The outer cover of a round luggage cart: loads stand on it, and its skirt must feel a touch. Datum: floor under the cart's middle; x left, y rearward, angles from the front.

- It rests on a deck plate: top z = 134, radius 321, flats at x = ±311. Up to 200 kg stands on it. It is held from below by four posts, whose 20 mm heads are bonded under its top; they pass through 20.6 mm holes at (0, −300), (±284, 112) and (42, 266).
- Wheels 150 × 40: x = ±272 to ±312, axis z = 75. They rise and drop 7, and come off sideways. A disc 134 across on each stands out to x = ±325.5.
- Contact strips behind the skirt: radius 326, z = 67 to 79, at 2 to 56° and 106 to 160° on both sides. They close at 10 N.
- Bridge legs with plugs pass down at ±54.5°, between distances 287 and 316, and 4 to 64 rearward across that line. Their leads pass behind them at distance 310, up to 84 rearward.
- A button at 53.5°, z = 41, and a tail panel 190 wide, up to z = 74, stay in reach.
- The cart clears 13 mm sills and turns within a 750 mm circle.
- 60 a year.

A shell this large at 60 a year suits vacuum forming: ABS in a hollow tool, which makes the outside the exact face. The wall is to be 3 mm, but the draw stretches 0.35 m² of sheet to 0.59 m², so the sheet must be about 5 mm thick. The skirt leans in by 1.5° to leave the tool, and the deck's rim is rounded to 8 mm.

The top lies flat on the deck plate and only passes the load on. Nothing holds the skirt further down, so it can give. Its inside stands about 1.5 mm from the contact strips where the wall is 3 mm; the wall varies with the draw, and the gap with it. A light push may not close that: even a flat strip of skirt 100 mm wide, bent 56 mm below the rim, would take 13 N, the skirt's curve makes it stiffer, and the contact strip needs 10 N more. Gap and push must be measured on the first shell, all along the strips, before a cart runs among people.

The base is 664 mm across, with flats at the wheels, 646 apart. Over each wheel an arch of 86 mm radius rises 24 mm above the deck. Inside it is 83 mm, and a raised wheel reaches 82. A routed opening 154 mm across clears the raised disc by 3 mm and lets the wheel out. On a lifted cart the wheel hangs 7 mm low, and must first be held up level with the opening, which has only 2 mm to spare all round.

The router also cuts slots for the bridge's legs, widened where the plugs pass, a notch up to z = 78 at the tail, and two notches up to z = 55 beside the front, the left one for the button. The skirt's edge is 20 mm above the floor, clear of the sills.

CAD program (FreeCAD, mm):

```python
"""Base cover."""

import math

import FreeCAD as App
import Part
from FreeCAD import Vector

SKIRT_Z = 20  # skirt above the floor
AXLE_Z = 75
FLOOR_Z = 24  # underside of the floor plate
PLATE_T = 4  # floor plate and deck plate
BAY_H = 102  # room between them
COVER_T = 3
BAY_Z = FLOOR_Z + PLATE_T
CEILING_Z = BAY_Z + BAY_H
PLATE_Z = CEILING_Z + PLATE_T
DECK_Z = PLATE_Z + COVER_T
BASE_R = 332  # at the skirt's lower edge
FLAT_X = 323  # flats at the wheels
FLAT_BLEND_R = 100
DRAFT = 1.5  # the skirt leans in
DECK_EDGE_R = 8
ARCH_R, ARCH_X, ARCH_END_R, ARCH_BLEND_R, ARCH_LEAN = 86, 238, 8, 6, 10
ARCH_HOLE_R = 77  # the wheel's disc rises in it, and the wheel comes out through it
NOTCH_Z, NOTCH_FROM, NOTCH_TO = 55, 14.5, 59  # the two notches beside the chin; degrees from the front
TAIL_NOTCH_Z, TAIL_NOTCH_HALF = 78, 18  # for the tail bracket; degrees
NOTCHES = [(NOTCH_FROM, NOTCH_TO, NOTCH_Z), (-NOTCH_TO, -NOTCH_FROM, NOTCH_Z), (180 - TAIL_NOTCH_HALF, 180 + TAIL_NOTCH_HALF, TAIL_NOTCH_Z)]
WAY_R, WAY_W, WAY_FROM, WAY_TO = 311, 26, 54.5, 69  # slots under the arm feet
PLUG_WAY, PLUG_WAY_D, PLUG_WAY_R = (48, 27), 284, 5  # a slot is wider where an arm's plug passes
ARM_ANGLE = 54.5
WHEEL_X = 272
CORE_DOWEL_T = 44

ORIGIN = Vector(0, 0, 0)
X_DIR = Vector(1, 0, 0)
Z_DIR = Vector(0, 0, 1)


def sin(angle):
    return math.sin(math.radians(angle))


def cos(angle):
    return math.cos(math.radians(angle))


def polar(angle, r, across=0):
    """A place in plan: r from the middle at an angle from the front, then across to the left."""
    return r * sin(angle) + across * cos(angle), -r * cos(angle) + across * sin(angle)


def on_arm(d, t, z, side=1):
    """A point of an arm: d outward, t across it toward the rear."""
    x, y = polar(ARM_ANGLE, d, t)
    return side * x, y, z


def base_plan(inset, z):
    """The outline of the base at a height, moved inward by the inset."""
    x = FLAT_X - inset
    r = BASE_R - inset
    blend_r = FLAT_BLEND_R - inset
    bx = FLAT_X - FLAT_BLEND_R
    by = math.sqrt((BASE_R - FLAT_BLEND_R) ** 2 - bx**2)
    a = math.degrees(math.atan2(by, bx))
    return Part.Wire([
        Part.makeLine(Vector(x, -by, z), Vector(x, by, z)),
        Part.makeCircle(blend_r, Vector(bx, by, z), Z_DIR, 0, a),
        Part.makeCircle(r, Vector(0, 0, z), Z_DIR, a, 180 - a),
        Part.makeCircle(blend_r, Vector(-bx, by, z), Z_DIR, 180 - a, 180),
        Part.makeLine(Vector(-x, by, z), Vector(-x, -by, z)),
        Part.makeCircle(blend_r, Vector(-bx, -by, z), Z_DIR, 180, 180 + a),
        Part.makeCircle(r, Vector(0, 0, z), Z_DIR, 180 + a, 360 - a),
        Part.makeCircle(blend_r, Vector(bx, -by, z), Z_DIR, 360 - a, 360),
    ])


def wheel_arch(wall):
    """The upper half of a wheel arch, with its inner end rounded."""
    r = ARCH_END_R - wall
    foot = Vector(ARCH_X - ARCH_LEAN + wall, 0, AXLE_Z)
    corner = Vector(ARCH_X + wall, ARCH_R - wall, AXLE_Z)
    outer_foot = Vector(1.5 * BASE_R, 0, AXLE_Z)
    outer_top = Vector(1.5 * BASE_R, ARCH_R - wall, AXLE_Z)
    down = (foot - corner).normalize()
    t = r / math.tan(down.getAngle(X_DIR) / 2)
    start = corner + Vector(t, 0, 0)
    end = corner + down * t
    centre = start - Vector(0, r, 0)
    middle = centre + (corner - centre).normalize() * r
    profile = Part.Wire([
        Part.makeLine(foot, outer_foot),
        Part.makeLine(outer_foot, outer_top),
        Part.makeLine(outer_top, start),
        Part.Arc(start, middle, end).toShape(),
        Part.makeLine(end, foot),
    ])
    return Part.Face(profile).revolve(Vector(0, 0, AXLE_Z), X_DIR, 180)


def base_body(wall=0):
    """The base with its two wheel arches; with a wall, the room inside."""
    height = 200
    lean = height * math.tan(math.radians(DRAFT))
    drum = Part.makeLoft([base_plan(wall, SKIRT_Z), base_plan(wall + lean, SKIRT_Z + height)], True, True)

    top = DECK_Z - wall
    half = Part.makeBox(1.5 * BASE_R, 3 * BASE_R, top - SKIRT_Z, Vector(0, -1.5 * BASE_R, SKIRT_Z))
    half = half.fuse(wheel_arch(wall)).removeSplitter()
    blend = [
        e for e in half.Edges
        if abs(e.CenterOfMass.z - top) < 0.01 and abs(e.CenterOfMass.y) < ARCH_R and e.CenterOfMass.x > 1
    ]
    half = half.makeFillet(ARCH_BLEND_R + wall, blend)
    body = half.fuse(half.mirror(ORIGIN, X_DIR)).removeSplitter()
    body = body.common(drum).removeSplitter()
    skirt = [f for f in body.Faces if f.BoundBox.ZMin < SKIRT_Z + 1]
    return body.makeFillet(DECK_EDGE_R - wall, [e for f in skirt for e in f.Edges if e.BoundBox.ZMin > DECK_Z - 10])


cover = base_body().cut(base_body(COVER_T))

# wheel openings
opening = Part.makeCylinder(ARCH_HOLE_R, BASE_R - WHEEL_X, Vector(BASE_R, 0, AXLE_Z), Vector(-1, 0, 0))
cover = cover.cut(opening).cut(opening.mirror(ORIGIN, X_DIR))

for start, end, height in NOTCHES:
    sector = Part.makePolygon([ORIGIN, Vector(*polar(start, 2 * BASE_R), 0), Vector(*polar(end, 2 * BASE_R), 0), ORIGIN])
    cover = cover.cut(Part.Face(sector).extrude(Vector(0, 0, height)))


def way_point(angle, r, across=0):
    return Vector(*polar(angle, r, across), CEILING_Z)


way_h = DECK_Z - CEILING_Z + 1
way_mid = (WAY_FROM + WAY_TO) / 2
way_in, way_out = WAY_R - WAY_W / 2, WAY_R + WAY_W / 2
slot = Part.Wire([
    Part.Arc(way_point(WAY_FROM, way_out), way_point(way_mid, way_out), way_point(WAY_TO, way_out)).toShape(),
    Part.Arc(way_point(WAY_TO, way_out), way_point(WAY_TO, WAY_R, WAY_W / 2), way_point(WAY_TO, way_in)).toShape(),
    Part.Arc(way_point(WAY_TO, way_in), way_point(way_mid, way_in), way_point(WAY_FROM, way_in)).toShape(),
    Part.Arc(way_point(WAY_FROM, way_in), way_point(WAY_FROM, WAY_R, -WAY_W / 2), way_point(WAY_FROM, way_out)).toShape(),
])
way = Part.Face(slot).extrude(Vector(0, 0, way_h))

plug_way = Part.makeBox(*PLUG_WAY, way_h, Vector(-PLUG_WAY[0] / 2, -PLUG_WAY[1], 0))
corners = [e for e in plug_way.Edges if abs(e.Vertexes[0].Z - e.Vertexes[1].Z) > 1]
plug_way = plug_way.makeFillet(PLUG_WAY_R, corners)
place = App.Placement(Vector(*on_arm(PLUG_WAY_D, CORE_DOWEL_T, CEILING_Z)), App.Rotation(Z_DIR, ARM_ANGLE))
plug_way = plug_way.transformed(place.toMatrix(), True)

way = way.fuse(plug_way).removeSplitter()
cover = cover.cut(way).cut(way.mirror(ORIGIN, X_DIR))

result = cover.removeSplitter()
Part.show(result)
```
